This is the inner half of the right leg's armour on a toy robot. It rides on the front one of two parallel links, which swings ±10 degrees. Datum: the hip axis at the leg's seam; depths run inward.

- Front link: 12 wide, its web from 1.5 to 5.5 deep, with 3.3 holes 16 and 46 below the hip. Its hub is 13 wide, and its stop teeth span 19.7 at 46 below.
- Rear link: 16 behind the front one and at the same depth, 7 wide with 8.6 eyes. As the leg swings, it slides 2.8 up or down inside the shell.
- From the pelvis, these pass through the leg's inner side: a 9 mm trunnion on the axis, an 8 mm lug 16 behind it, a rocker 9.5 below with 6 mm tips, and two 0.9 leads. A 2 mm plate joins trunnion and lug, and none of the three swings with the leg.
- Outer half: bosses for 2.3 x 8 tapping screws, with 4.2 x 1.2 spigots, at 13.6 ahead and 58 below; 26.8 behind and 57.6 below; 8.2 behind and 6.6 above. It has 3.3 sockets opposite the link's holes.
- Foot: up to 17 deep; it rocks ±10 degrees under the leg.

The robot's middle is 30 deep. A child may pull the leg down with 90 N. 200,000 a year.

The shell carries no walking load, but it must ride on the link, clear the pelvis parts and look like armour. Moulded ABS, 1.6 thick, does that in one piece.

Two 3 mm pegs run through the link's holes and 2 past the seam into the outer half. Shoulders 5.55 deep leave the link 0.05 of room. If this half takes 45 N of the pull on one peg, the shear is 45 / 7.1 = 6.4 MPa. Bending is worse: the middle of the link's web lies 2.05 from the shoulder, where the draft has brought the peg to 3.18 and its section modulus to 3.16 mm³, so the stress is 45 x 2.05 / 3.16 = 29 MPa. ABS yields at about 40, so the peg holds there, but with little to spare.

The lower peg's shoulder doesn't hold. It is a bare post, 4.6 thick, which meets the shell's wall only 14.2 deep, 10.7 from the middle of the web. There it is 4.81 thick with a section modulus of 10.9 mm³, so the stress is 45 x 10.7 / 10.9 = 44 MPa. It must get a rib above and one below, in line with the pull: each 1 thick at the wall, 3 long, and standing from the wall to 6 deep, clear of the links. They bring the modulus to 22.6 mm³ and the stress to 21 MPa. The upper post is shorter, and sees 31 MPa at the wall.

At the seam, the hip's opening runs from 5.4 ahead of the axis out through the thigh's rear, and from 13.4 below to 7.6 above. At 10 degrees the rear lug moves 16 x sin 10° = 2.8 up or down, so its edge reaches 6.8 and still clears. The opening's edges lean 3 degrees, where the mould's halves shut on each other.

The flared shin covers the foot's side, and its hem is arched so that the foot can rock. The screws' heads sink into 4.9 pockets on this side, which faces the other leg.

The part in CadQuery (millimetres):

```python
"""Right leg inner.

u (X) runs to the rear, v (Y) up, and h (Z) inward from the seam. The hip axis stands at u = -7, v = 96.
"""

import math
import cadquery as cq

WALL = 1.6
DRAFT = 1.0
RIB_DRAFT = 0.7  # on ribs and bosses, and in bores
SIDE_DRAFT = 2.0  # of a sculpted side at the parting
SHUT_OFF = 3.0  # of an opening's edge in a side wall, where the cavity's steel shuts on the core's
SINK = 0.5  # a sculpted body starts this far under the parting, and is trimmed there last
FIT = 0.15  # on the diameter, between a spigot and its hole
LEAD_IN = 0.3
ARC = "arc"  # marks a point that an outline passes smoothly


def both(*half):
    """A symmetric outline from its +u half."""
    return half + tuple((-u, v) for u, v in half[::-1] if u)


HIP_Y, HIP_Z = -7, 96  # the front pivot
LEG_X = 30
# Level ribs, from rows (v, u0, u1, h, fullness)
THIGH = ((60, -15.5, 12.6, 12, .76), (67, -16.4, 13.3, 12.4, .8), (73, -16.6, 13.4, 12, .82), (79, -17.6, 13.3, 12.2, .88), (86, -17.8, 13.2, 11.8, .94),
         (94, -17.8, 13, 11.8, .94), (100, -16.6, 11, 11, .86), (104.4, -13, 7, 6.4, .72), (106.8, -7, 1.4, 2.4, .6))
SHIN = ((9, -33.4, 26.8, 19.5, .88), (25, -31, 25.2, 19.4, .74), (35, -27.8, 22.8, 18.6, .66), (45, -23.8, 19.6, 17.2, .64),
        (55, -19.6, 16, 15.3, .66), (64, -16.6, 13.6, 13.3, .7), (69, -13.4, 11, 9.7, .7))
HEM = ((-36, 37), (-29, 32.8, ARC), (-22, 28, ARC), (-16.8, 21.2), (-13.2, 13), (4, 13), (7, 20), (12, 27, ARC), (20, 32.6, ARC), (30, 38), (34, 2), (-40, 2))
LAMES = {0.4: ((-42, 46), (-26, 39, ARC), (-16, 31, ARC), (-4, 28, ARC), (8, 31, ARC), (20, 39, ARC), (36, 46), (36, 76), (-42, 76)),  # each laps over the one below, by so much
         0.9: ((-41, 58), (-21, 52.6, ARC), (-12, 44, ARC), (-3, 42, ARC), (6, 44.4, ARC), (17, 53, ARC), (35, 58), (35, 75), (-41, 75))}
KNEE, KNEE_D = (-4, 71.6), 10.6
KNEE_DISC_H = 16
THIGH_LINES = (((-22, 85.4), (18, 85.4)), ((-22, 78.4), (18, 78.4)))
KNEE_PAD = ((77.6, 7, 5.6, -18.6), (74.5, 7.6, 5.8, -20), (65.5, 9.6, 6.6, -20.6), (63, 8.4, 6, -18.8))  # v, half width at its root and its face, u of its face
KNEE_BACK = both((0, 77.4), (8.4, 76.6), (9.4, 71), (8, 67.4), (0, 66.6))
KNEE_HOLLOW = both((0, 66), (7.8, 66), (6.6, 62.4), (0, 61.4))
ANKLE_PLATE = ((-14.6, 11), (5.4, 11), (3, 26.4), (-11.4, 26.4))
KNEE_PATCH = ((66.4, 3.6, -21.6), (60.4, 5, -22), (51.2, 3.4, -23.2))  # v, half width, u of its face
SHIN_PATCH = both((0, 45), (7.6, 44.6), (8.6, 43), (10, 27))
CALF_PATCH = both((0, 49), (7.2, 48.6), (9.2, 27))
CLEAR = 2.5
POCKET_D, TUBE_D, SEAT = 4.9, 7.2, 3
SPIGOT_D, SPIGOT_H = 4.2, 1.2
TALL = 36  # above every half shell
LEG_SCREWS = ((-20.6, 38), (19.8, 38.4), (1.2, 102.6))  # the last is the thigh's, behind the belt of the robot's torso
RUN_OUT = 4.2
LINK_X = 24.5
STOP_DROP = 46
LINK_PEGS, LINK_PEG_D, PEG_REACH = (16, STOP_DROP), 3, 2  # under the hip: where the leg's shells hold the front link
HIP_OPENING = ((-12.4, 82.6), (16, 82.6), (16, 103.6), (1.8, 103.6), (-0.2, 101.5), (-9.4, 101.5), (-12.4, 98.6))  # in the thigh's inner half, at the seam
UP = cq.Vector(0, 0, 1)


def slope(degrees):
    return math.tan(math.radians(degrees))


def pairs(items):
    return list(zip(items, items[1:]))


def several(solids):
    return cq.Workplane().newObject(list(solids))


def trim(top=0.0):
    """All that lies under the parting, or under another height."""
    return cq.Solid.makeBox(400, 400, 60, cq.Vector(-200, -100, top - 60))


def flowing(ribs):
    """The form's length, and its rib at any place along it, on curves that never overshoot the given ribs."""
    def points(r):
        v, u0, u1, h, _ = r
        return cq.Vector(u0, v, -SINK), cq.Vector(u1, v, -SINK), cq.Vector((u0 + u1) / 2, v, h)

    steps = [max((p - q).Length for p, q in zip(points(a), points(b))) for a, b in pairs(ribs)]
    rates = [[(y - x) / step for x, y in zip(a, b)] for (a, b), step in zip(pairs(ribs), steps)]
    leans = [rates[0], *([2 * p * q / (p + q) if p * q > 0 else 0 for p, q in zip(a, b)] for a, b in pairs(rates)), rates[-1]]
    starts = [sum(steps[:k]) for k in range(len(steps) + 1)]

    def at(s):
        k = sum(s > start for start in starts[1:-1])
        t = min(max((s - starts[k]) / steps[k], 0), 1)
        past = s - starts[k] - t * steps[k]
        r = [(1 + 2 * t) * (1 - t) ** 2 * a + t * t * (3 - 2 * t) * b + t * (1 - t) * steps[k] * ((1 - t) * p - t * q) + past * (q if t else p)
             for a, b, p, q in zip(ribs[k], ribs[k + 1], leans[k], leans[k + 1])]
        return *points(r), r[4]

    return starts[-1], at


def arch(a, b, crown, full):
    foot, edges = (a + b) * 0.5, []
    rise = crown - foot
    for end in (a, b):
        lean = (foot - end).normalized() * min(rise.Length * full * slope(SIDE_DRAFT), (foot - end).Length / 5)
        edges.append(cq.Edge.makeBezier([end, end + rise * full + lean, crown + (end - foot) * full - rise * (slope(SIDE_DRAFT) / 2), crown]))
    return cq.Wire.assembleEdges([*edges, cq.Edge.makeLine(a, b)])


def body(ribs, grow=0.0):
    """The solid of a form, grown all round by so much; shrunk by the wall, it is the room inside."""
    length, at = flowing(ribs)

    def guide(i, s):
        rib, way = at(s), at(s + 0.3)[i] - at(s - 0.3)[i]
        out = UP if i == 2 else rib[i] - rib[1 - i]
        return rib[i], way * (1 / 0.6), (out - way * (out.dot(way) / way.dot(way))).normalized()

    def overrun(i, s, sign):
        point, way, out = guide(i, s)
        return (grow * (1 - sign * out.y) - point.z * slope(SIDE_DRAFT) * (i == 2)) / max(abs(way.y), 0.3)

    spans = [(-overrun(i, 0, -1), length + overrun(i, length, 1)) for i in range(3)]
    count, arches = min(max(round(length / 2.5), 10), 30), []
    for k in range(count + 1):
        stations = [first + (last - first) * k / count for first, last in spans]
        corners = [point + out * grow for point, _, out in (guide(i, s) for i, s in enumerate(stations))]
        arches.append(arch(*corners, at(stations[2])[3]))
    return cq.Solid.makeLoft(arches).cut(trim(-SINK / 2)).Solids()[0]


def reach(solid, start, way=UP):
    """How far a solid's face lies from start along a way."""
    inside = cq.Edge.makeLine(start - way * 100, start + way * 100).intersect(solid)
    return max(((end.Center() - start).dot(way) for end in inside.Vertices()), default=-SINK)


def runs(outline, inset):
    """An outline as runs of points from corner to corner, moved inward by inset."""
    marks = [k for k, p in enumerate(outline) if len(p) == 2]
    points = [cq.Vector(p[0], p[1], 0) for p in outline] * 2
    turn = math.copysign(1, sum(p.cross(q).z for p, q in pairs(points[:len(outline) + 1])))
    edges = [cq.Edge.makeSpline(points[a:b + 1]) for a, b in pairs([*marks, marks[0] + len(outline)])]

    def inward(edge, t):
        return UP.cross(edge.tangentAt(t)) * turn

    mitres = [(inward(a, 1) + inward(b, 0)) * (1 / max(1 + inward(a, 1).dot(inward(b, 0)), 0.4)) for a, b in pairs([edges[-1], *edges, edges[0]])]
    out = []
    for edge, (first, last) in zip(edges, pairs(mitres)):
        count = min(max(round(edge.Length() / 4), 1 if edge.Length() < 3 else 2), 12)
        spots = [k / count for k in range(count + 1)]
        out.append([edge.positionAt(t) + (inward(edge, t) + (first - inward(edge, 0)) * (1 - t) + (last - inward(edge, 1)) * t) * inset for t in spots])
    return out


def ring(pieces):
    """A closed wire through runs of points, each of which ends where the next one starts."""
    edges = []
    for run, following in zip(pieces, [*pieces[1:], pieces[0]]):
        points = [*run[:-1], following[0]]
        edges.append(cq.Edge.makeSpline(points, parameters=list(range(len(points)))) if len(points) > 2 else cq.Edge.makeLine(*points))
    return cq.Wire.assembleEdges(edges)


def prism(outline, h0, h1, draft=DRAFT):
    """An outline drawn up from h0 to h1. It has its size at the parting and narrows upward; a negative draft widens it."""
    def straight(run):
        way = (run[-1] - run[0]).normalized()
        return max((p - run[0]).cross(way).Length for p in run) < 1e-4

    def at(h):
        pieces = runs(outline, h * slope(draft))
        return ring([[p + UP * h for p in ((run[0], run[-1]) if straight(run) else run)] for run in pieces])

    return cq.Solid.makeLoft([at(h0), at(h1)], True)


def bevelled(outline, floor, roof, bevel, deep):
    """A cutter whose side leans in by bevel between two heights, each a function of the place."""
    low = [[p + UP * (floor(p) - 0.4) for p in run] for run in runs(outline, -0.2)]
    high = [[p + UP * max(roof(p) + 0.4, q.z + 0.8) for p, q in zip(run, below)] for run, below in zip(runs(outline, bevel), low)]

    def flat(pieces, h):
        return [[cq.Vector(p.x, p.y, h) for p in run] for run in pieces]

    return cq.Solid.makeLoft([ring(pieces) for pieces in (flat(low, deep), low, high, flat(high, 45))], True)


def plate(under, over, outline, bevel=0.8):
    """An armour plate that follows the body under it, and stands off it as far as the grown body over it."""
    cutter = bevelled(outline, lambda p: reach(under, p), lambda p: reach(over, p), bevel, -12)
    return several(over.intersect(cutter).Solids())


def seam_plate(under, over, side, outline, bevel=0.8):
    """A plate that lies across the seam at a body's -u or +u side; its outline is in (h, v)."""
    way = cq.Vector(side, 0, 0)

    def face(solid):
        return lambda p: reach(solid, cq.Vector(0, p.y, abs(p.x)), way)

    cutter = bevelled(outline, face(under), face(over), bevel, 2)
    place = cq.Location(cq.Plane((0, 0, 0), (0, 0, -side), (side, 0, 0)))
    return several(over.intersect(cutter.moved(place)).Solids())


def facets(*sections):
    """A solid of flat facets between polygons in space."""
    return cq.Solid.makeLoft([cq.Wire.makePolygon([cq.Vector(*p) for p in points], close=True) for points in sections], True)


def groove(ribs, cutters, depth=0.35):
    """Panel lines: what the cutters take from a body's face."""
    core = body(ribs, -depth)
    return several(s for cutter in cutters for s in cutter.cut(core).Solids())


def line(start, end, width=0.5):
    """The cutter for a level panel line."""
    (u0, v), (u1, _) = start, end
    rim = ((u0, v - width / 2), (u1, v - width / 2), (u1, v + width / 2), (u0, v + width / 2))
    return prism(rim, -1, 35, draft=-RIB_DRAFT)


def post(at, d, h0, h1, draft=RIB_DRAFT):
    """A round pin, boss or hole, d across at h0; a positive draft widens it toward h1."""
    foot, way, height = cq.Vector(*at, h0), UP * (h1 - h0), abs(h1 - h0)
    if draft:
        return cq.Solid.makeCone(d / 2, d / 2 + height * slope(draft), height, foot, way)
    return cq.Solid.makeCylinder(d / 2, height, foot, way)


def block(u0, u1, v0, v1, h0, h1, draft=RIB_DRAFT):
    """A rib or pocket with this outline at h0; a positive draft widens it toward h1."""
    return facets(*([(u0 - e, v0 - e, h), (u1 + e, v0 - e, h), (u1 + e, v1 + e, h), (u0 - e, v1 + e, h)] for h, e in ((h0, 0), (h1, abs(h1 - h0) * slope(draft)))))


def bore(at, d, mouth, floor):
    """A hole with a lead-in at its mouth."""
    r = d / 2
    return (
        cq.Workplane("XZ", origin=(*at, 0))
        .polyline([(0, mouth - 0.4), (r + LEAD_IN + 0.05, mouth - 0.4), (r + LEAD_IN + 0.05, mouth - 0.05), (r, mouth + LEAD_IN), (r, floor), (0, floor)])
        .close()
        .revolve(360, (0, 0, 0), (0, 1, 0))
        .val()
    )


def toothed(at, d):
    """The outline of the ornament at the knee."""
    return [(at[0] + r * math.cos(k * math.pi / 24), at[1] + r * math.sin(k * math.pi / 24)) for k in range(48) for r in [d / 2 - (0.2, 0.2, 0.9, 0.9)[k % 4]]]


def toothed_disc(at, d, h0, h1):
    """The ornament at the knee: a toothed wheel with a hub."""
    return (
        cq.Workplane(origin=(0, 0, h1 - 1.4))
        .polyline(toothed(at, d))
        .close()
        .extrude(1)
        .union(post(at, d, h1 - 1.2, h0, draft=4))
        .union(post(at, d * 0.36, h1, h1 - 1, draft=15))
    )


def leg_skin():
    thigh, shin = body(THIGH), body(SHIN)
    skin = cq.Workplane(obj=thigh).union(shin)
    skin = skin.cut(groove(THIGH, [line(*points, width=0.6) for points in THIGH_LINES]))
    for rise, outline in LAMES.items():
        skin = skin.union(plate(shin, body(SHIN, rise), outline, bevel=0.3))
    return (
        skin
        .union(seam_plate(shin, body(SHIN, 1.5), -1, SHIN_PATCH))
        .union(seam_plate(shin, body(SHIN, 1.3), 1, CALF_PATCH))
        .union(seam_plate(thigh, body(THIGH, 1.1), 1, KNEE_BACK, bevel=1.2))
        .union(seam_plate(shin, body(SHIN, 1.6), 1, KNEE_HOLLOW))
        .union(facets(*([(-11, v, -1), (-11, v, root), (face + 2.2, v, root - 0.4), (face + 0.5, v, top), (face, v, -1)] for v, root, top, face in KNEE_PAD)))
        .union(facets(*([(-16.2, v, -1), (-16.2, v, half + 1.2), (face + 0.9, v, half), (face + 0.3, v, half - 0.6), (face, v, -1)] for v, half, face in KNEE_PATCH)))
        .union(toothed_disc(KNEE, KNEE_D, 8, KNEE_DISC_H))
        .union(plate(shin, body(SHIN, 1.2), ANKLE_PLATE))
        .cut(prism(HEM, -1, 35, draft=-DRAFT))
    )


def screw_holes(places):
    return several(hole for at in places for hole in (bore(at, SPIGOT_D + FIT, 0, SPIGOT_H), post(at, CLEAR, SPIGOT_H - 0.2, SEAT + 0.1, draft=0)))


def run_out(at, wide, floor):
    """From a screw that lies close under a shell's rear, out through it: its pocket would leave a feather edge."""
    u, v = at
    return block(u, u + 8, v - wide / 2, v + wide / 2, floor, TALL)


def link_pegs():
    return [(HIP_Y, HIP_Z - drop) for drop in LINK_PEGS]


def leg_outside():
    return (
        leg_skin()
        .cut(trim())
        .cut(run_out(max(LEG_SCREWS), RUN_OUT, SEAT))
        .cut(several(post(at, POCKET_D, SEAT, TALL) for at in LEG_SCREWS))  # pockets for the heads
        .union(several(post(at, LINK_PEG_D, -PEG_REACH, 0.5) for at in link_pegs()))
    )


def leg_inside():
    tubes = [post(at, TUBE_D, -1, TALL) for at in LEG_SCREWS]  # round the heads' pockets
    return (
        cq.Workplane(obj=body(THIGH, -WALL))
        .union(body(SHIN, -WALL))
        .union(post(KNEE, KNEE_D - 3.4, 5, KNEE_DISC_H - 2.4, draft=-2))
        .union(block(-17.6, -12, 65.6, 75.4, -1, 4.6, -3))  # cores the knee pad
        .union(block(-20, -14, 54, 66, -1, 2.4, -3))
        .union(prism(HIP_OPENING, -1, 13, draft=SHUT_OFF))
        .cut(several(tubes + [post(at, LINK_PEG_D, -PEG_REACH, TALL) for at in link_pegs()]))
        .cut(several(post(at, LINK_PEG_D + WALL, LEG_X - LINK_X + 0.05, TALL) for at in link_pegs()))
        .cut(trim())
        .union(screw_holes(LEG_SCREWS))
    )


def make_right_leg_inner():
    return leg_outside().cut(leg_inside())


result = make_right_leg_inner()
```
